A planet gear with a 3.04 mm bore turns on this pin at about 1,220 rpm, in grease and in both directions, inside a small truck gearbox. The pin is fixed in a carrier plate that spans z = 0 to 3.3 and has a 2.99 mm hole, countersunk to 3.9 mm at z = 0, where nothing may stand out; the planet lies between z = 3.45 and 8.95, and another carrier turns at z = 9.1. At peak torque the planet pushes sideways with 55 N, and the yearly need is 150,000 pins.

At 150,000 a year, heading from wire is the natural way to get a shouldered pin without waste. 100Cr6 is then hardened and ground, since the planet runs directly on the shank with no bush.

The load acts about 2.9 mm above the plate. That gives 55 × 2.9 = 160 N mm and 60 MPa in the 3 mm shank, so wear sets the standard and not strength.

The shank is ground to 3 mm over its length: a 0.01 mm press in the plate, and 0.04 mm of running play in the planet. A small conical head, 3.5 mm across, seats in the countersink 0.1 mm below the plate's face. It fixes the depth in one press stroke.

At 8.6 mm long, the pin ends at z = 8.7, which leaves 0.4 mm to the next carrier. A 0.3 mm point guides it into the hole and the planet on to it.

CAD program (OpenSCAD, mm):

```openscad
// Second planet pin. Here z = 0 is the outer face of its head, which sits at z = 0.1 from the carrier plate's face.

$fn = 96;

EDGE = 0.3;  // lead-in chamfer
PIN_2_D = 3;
PIN_2_L = 8.6;
PIN_HEAD = 0.25;
PIN_HEAD_LAND = 0.1;

// Half of a planet's pin, from the head to the point.
module pin_section(d, length) {
    r = d / 2;
    head = d / 2 + PIN_HEAD;
    polygon([
        [0, 0],
        [head, 0],
        [head, PIN_HEAD_LAND],
        [r, PIN_HEAD_LAND + PIN_HEAD],
        [r, length - EDGE],
        [r - EDGE, length],
        [0, length]
    ]);
}

rotate_extrude()
    pin_section(PIN_2_D, PIN_2_L);
```
